Under the doors on each side of a food robot we need a threshold that finishes the body and covers the rim of the drip pan. Datum: robot's centre, floor at z 0, x outward.

- The body's outline is at x 253 at mid-length, with a 560 mm radius that tightens to 200 mm toward the pillars. The pillars meet the sill at x 192, front and rear.
- A light ring ends below at z 322. The doors begin at z 368.
- The deck's top is at z 328, its edge 7 mm inside the outline, with M4 threads at (205, ±58) and (186, ±128). Hollow bosses of a drip pan stand round these threads up to z 344.
- The pan's rim is 26 mm inside the outline, at z 343.
- A steel door stop, 36 mm wide, rises at y 0 between x 230 and 234.

Someone may rest a 10 kg load on it. It is wiped daily. 4,000 a year.

The pan's rim must be covered, so the sill's top lip reaches 32 mm inward, 6 mm past it. The lip's top falls outward by 1 degree as draft, so drops that land on it run outside and must be wiped off. The section is a 3 mm wall that rises from z 322, turns over a 14 mm radius and runs in at z 354. Injection moulding in PC-ABS gives this curved bar with its fixings in one piece, about 417 mm long.

Four lugs rest on the pan's bosses, and their M4 screws hold sill and pan together. They lie inboard of the lip, where a driver reaches them from above.

The 100 N load would bend the lip, so six ribs stand under it and bear on the deck's top. Their toes lie 0.3 mm off the deck's edge and pass a side knock into it. They are 1.8 mm thick, thin enough to limit sink marks on the white face. The lugs meet the same wall. At 3 mm under their screws they would grow with the ribs' draft of 0.55 degrees to 3.7 to 3.9 mm there and leave four sink marks. So they too are 1.8 mm thick at the wall. With 0.25 degrees of draft 1.35 to 1.4 mm is left under the screws, and a rib 1.8 mm thick and 3 mm high along each edge keeps them stiff. A 37 mm notch lets the door stop through. By itself it leaves about 38 mm of the pan's rim bare, and drops could fall on the deck through the 3 mm between rim and stop. The stop's designer is therefore asked for a rubber angle, 37 mm long and 2 mm thick, glued to the stop's inner face: one leg runs 10 mm up the stop and the other, 9 mm wide, lies level with the lip, so that it covers the rim as far in as x 221. Until it is fitted the rim stays bare there, so no robot may be sold without it. The lugs' holes lie across the pull and are drilled.

The part in build123d (millimetres):

```python
"""Sill."""

import math
from build123d import *

BODY_OVAL = (253, 277, 560, 200, 440)
WALL = 3                    # the mouldings
SEAM = 0.3                  # each cover stops this short of a seam
LUG_W, LUG_RIB_H, LUG_DRAFT, RIB_DRAFT = 16, 3, 0.25, 0.55
SILL_BOTTOM = 322
SILL_TOP = 354
BAND_BOTTOM = 1037
WAIST, FRAME_BACK, WINDOW_EDGE_R = -11, -32, 14
BAND_OUT = (5.5, -4.5)
SKIN = [(0, SILL_BOTTOM), (0, 385, 500), (WAIST, 510, 1200), (WAIST, 1004, 40), (7.5, 1028, 6), (BAND_OUT[0], BAND_BOTTOM)]
SILL_SEAM_X = 192
DOOR_X = 250
CATCH_W = 36
MAGNET_H = 10
CUP_FLOOR = 1.2
CATCH_PAD = (1.5, 32, 12)
CUP_H = CUP_FLOOR + MAGNET_H + 0.1
CATCH_X = DOOR_X - WALL - 0.2 - CUP_H - CATCH_PAD[0]
UPPER_T = 6
UPPER_TOP = SILL_BOTTOM + UPPER_T
UPPER_EDGE = -7
SILL_LUGS, BAR_RIBS_Y, BAR_RIB_T = [(205, 58), (205, -58), (186, 128), (186, -128)], (40, 106, 165), 1.8
DRIP_EDGE = -26
DRIP_BOSS_H = 16
CLEAR = {3: 3.4, 4: 4.5, 5: 5.5, 6: 6.6}        # clearance holes


def sin(a):
    return math.sin(math.radians(a))


def cos(a):
    return math.cos(math.radians(a))


def tan(a):
    return math.tan(math.radians(a))


def oval(front, rear=None):
    """The tangent arcs (x, y, radius, from, to) of a three-radius oval; the angles are those of the outward normal."""
    def half(a, b, flank, corner, end):
        d, p, q = math.hypot(flank - a, end - b), flank - corner, end - corner
        t = math.degrees(math.atan2(b - end, flank - a) + math.acos((p * p + d * d - q * q) / (2 * p * d)))
        x, y = a - flank + p * cos(t), p * sin(t)
        u = math.degrees(math.atan2(y - b + end, x))
        return [(x, y, corner, t, u), (0, b - end, end, u, 180 - u), (-x, y, corner, 180 - u, 180 - t)]
    a, flank = front[0], front[2]
    back, fore = half(*(rear or front)), [(-x, -y, r, s + 180, e + 180) for x, y, r, s, e in half(*front)]
    return [(a - flank, 0, flank, fore[2][4] - 360, back[0][3]), *back, (flank - a, 0, flank, back[2][4], fore[0][3]), *fore]


BODY = oval(BODY_OVAL)


def on_oval(angle, offset=0, arcs=BODY):
    x, y, r = next(a[:3] for a in arcs if (angle - a[3]) % 360 <= a[4] - a[3] + 1e-9)
    return x + (r + offset) * cos(angle), y + (r + offset) * sin(angle)


def angle_at(value, offset=0, along=0):
    """Where, in the first quarter, the offset oval has that x (along 0) or y (along 1)."""
    low, high = 0, 90
    for _ in range(50):
        mid = (low + high) / 2
        low, high = (mid, high) if (on_oval(mid, offset)[along] > value) != bool(along) else (low, mid)
    return low


def oval_x(y, offset=0):
    return on_oval(angle_at(abs(y), offset, 1), offset)[0]


def oval_face(arcs, offset=0):
    return Face(Wire([Edge.make_three_point_arc(*[(x + (r + offset) * cos(t), y + (r + offset) * sin(t)) for t in (s, (s + e) / 2, e)]) for x, y, r, s, e in arcs]))


def rounded(points, closed=True):
    """A line through (x, y, radius) corners."""
    spots, runs, edges = [Vector(p[0], p[1]) for p in points], [], []
    for k, p in enumerate(spots):
        if r := points[k][2] if len(points[k]) > 2 else 0:
            a, b = (spots[k - 1] - p).normalized(), (spots[(k + 1) % len(spots)] - p).normalized()
            half = a.get_angle(b) / 2
            runs.append([p + a * (r / tan(half)), p + (a + b).normalized() * (r / sin(half) - r), p + b * (r / tan(half))])
        else:
            runs.append([p])
    for k, run in enumerate(runs):
        following = runs[(k + 1) % len(runs)][0]
        if len(run) == 3:
            edges.append(Edge.make_three_point_arc(*run))
        if (closed or k < len(runs) - 1) and (run[-1] - following).length > 1e-6:
            edges.append(Edge.make_line(run[-1], following))
    return Wire(edges)


def inset(points, by, closed=False):
    """The same line, moved to its left."""
    out, last = [], len(points) - 1
    for k, p in enumerate(points):
        here = Vector(p[0], p[1])
        a, b = (here - Vector(*points[k - 1][:2])).normalized(), (Vector(*points[(k + 1) % len(points)][:2]) - here).normalized()
        a, b = (b, b) if k == 0 and not closed else (a, a) if k == last and not closed else (a, b)
        moved = here + Vector(-(a + b).Y, (a + b).X) * (by / (1 + a.dot(b)))
        r = p[2] if len(p) > 2 else 0
        out.append((moved.X, moved.Y, max(r - math.copysign(1, a.cross(b).Z) * by, 0) if r else 0))
    return out


def oblong(w, h, r, x=0, y=0):
    """A rectangle with round corners, anticlockwise."""
    return [(x + sx * w / 2, y + sy * h / 2, r) for sx, sy in ((1, -1), (1, 1), (-1, 1), (-1, -1))]


def radial(arc, angle):
    return Plane((arc[0] + arc[2] * cos(angle), arc[1] + arc[2] * sin(angle), 0), (cos(angle), sin(angle), 0), (sin(angle), -cos(angle), 0))


def carried(arcs, line):
    return [Face.revolve(e, a[4] - a[3], Axis((a[0], a[1], 0), (0, 0, 1))) for a in arcs for e in (radial(a, a[3]) * line).edges()]


def swept(profile, start, end, arcs=BODY):
    """A closed profile swept along the oval between two angles."""
    line = rounded(profile)
    arcs = [(x, y, r, max(s + k, start), min(e + k, end)) for k in (-360, 0, 360) for x, y, r, s, e in arcs if s + k < end - 1e-6 and e + k > start + 1e-6]
    return Solid(Shell([*carried(arcs, line), Face(radial(arcs[0], start) * line), Face(radial(arcs[-1], end) * line)])).fix()


def oval_body(profile, arcs=BODY):
    """An open profile swept right round the oval, and closed flat at both its ends."""
    return Solid(Shell([*carried(arcs, rounded(profile, False)), *[Pos(0, 0, p[1]) * oval_face(arcs, p[0]) for p in (profile[0], profile[-1])]])).fix()


def prism(points, plane, near, far, draft=0):
    """An anticlockwise outline, true to size on the plane, drawn out along the plane's normal and narrowing that way by the draft."""
    if not draft:
        return Solid.extrude(plane.offset(near) * Face(rounded(points)), plane.z_dir * (far - near))
    return Solid.make_loft([plane.offset(s) * rounded(inset(points, s * tan(draft), True)) for s in (near, far)], ruled=True)


def block(x0, x1, y0, y1, z0, z1):
    return Solid.make_box(abs(x1 - x0), abs(y1 - y0), abs(z1 - z0), Plane((min(x0, x1), min(y0, y1), min(z0, z1))))


def peg(at, way, d, length, draft=0):
    """A round boss or hole that starts at a point and narrows by the draft."""
    plane = Plane(at, z_dir=way)
    return Solid.make_cone(d / 2, d / 2 - length * tan(draft), length, plane) if draft else Solid.make_cylinder(d / 2, length, plane)


def lug(x, y, z):
    """A tongue that runs from a screw to the skin, where it is no thicker than a rib; a rib along each edge keeps it stiff."""
    skin, half, t = oval_x(y), LUG_W / 2, BAR_RIB_T
    low = z - (skin - x) * tan(LUG_DRAFT)       # the underside is at z under the screw
    floor, top = low + t, low + t + LUG_RIB_H
    section = [(y - half, low), (y + half, low), (y + half, top), (y + half - t, top), (y + half - t, floor), (y - half + t, floor), (y - half + t, top), (y - half, top)]
    plan = [(x - half, y + half, 3), (x - half, y - half, 3), (skin + 9, y - half - 2), (skin + 9, y + half + 2)]
    return prism(section, SIDE.offset(skin), x - half - 1 - skin, 5, -LUG_DRAFT).intersect(prism(plan, Plane.XY, z - 1, z + 9)).solid()


def through(plane, *patterns, depth=20):
    """Holes square to a plane: (diameter, places) for each size."""
    return [peg(plane.from_local_coords((x, y, -depth / 2)), plane.z_dir, d, depth) for d, places in patterns for x, y in places]


def within(solids, body):
    return [part for s in solids for part in s.intersect(body).solids()]


SIDE = Plane.YZ                                                 # y and z, looking along x


def lug_holes(d, places, z):
    return through(Plane.XY.offset(z + WALL / 2), (d, places), depth=WALL + 1)


SILL_LUG_Z = UPPER_TOP + DRIP_BOSS_H


def side_bar(line, seam_x, flat, lug_z, catch_z, rib, drilled):
    """The sill: the skin's profile along one flank, with four lugs, ribs that bear on the deck, and a notch for the door stop."""
    slabs = [prism(oblong(BAR_RIB_T, 2200, 0, s * y), SIDE.offset(oval_x(y)), -45, 15, -RIB_DRAFT) for y in BAR_RIBS_Y for s in (1, -1)]
    with BuildPart() as bar:
        add(swept(line, -62, 62))
        add(block(0, seam_x + SEAM, -300, 300, 0, 1100), mode=Mode.SUBTRACT)
        add(prism(oblong(CATCH_W + 1, 2 * WALL + 2, 0, 0, catch_z), SIDE.offset(CATCH_X + 0.4), -20, 0, 3), mode=Mode.SUBTRACT)
        add(within([lug(*p, lug_z) for p in SILL_LUGS], oval_body([(flat, lug_z - 1), (flat, lug_z + 5)])))
        add(within(slabs, swept(rib, -45, 45)))
        if drilled:
            add(lug_holes(CLEAR[4], SILL_LUGS, lug_z), mode=Mode.SUBTRACT)
    return bar.part


drilled = True

line = [SKIN[0], (0, SILL_TOP - 0.6, WINDOW_EDGE_R), (FRAME_BACK, SILL_TOP)]
inner, middle, toe, back = inset(line, WALL), inset(line, WALL / 2), UPPER_EDGE + 0.3, DRIP_EDGE + 2
rib = [(-WALL / 2, SILL_BOTTOM + 0.5), middle[1], (back, middle[2][1]), (back, UPPER_TOP + 0.3), (toe, UPPER_TOP), (toe, SILL_BOTTOM + 0.7)]

result = side_bar([*line, (FRAME_BACK, inner[-1][1]), *inner[-2::-1]], SILL_SEAM_X, -3.5, SILL_LUG_Z, SILL_TOP, rib, drilled)
```
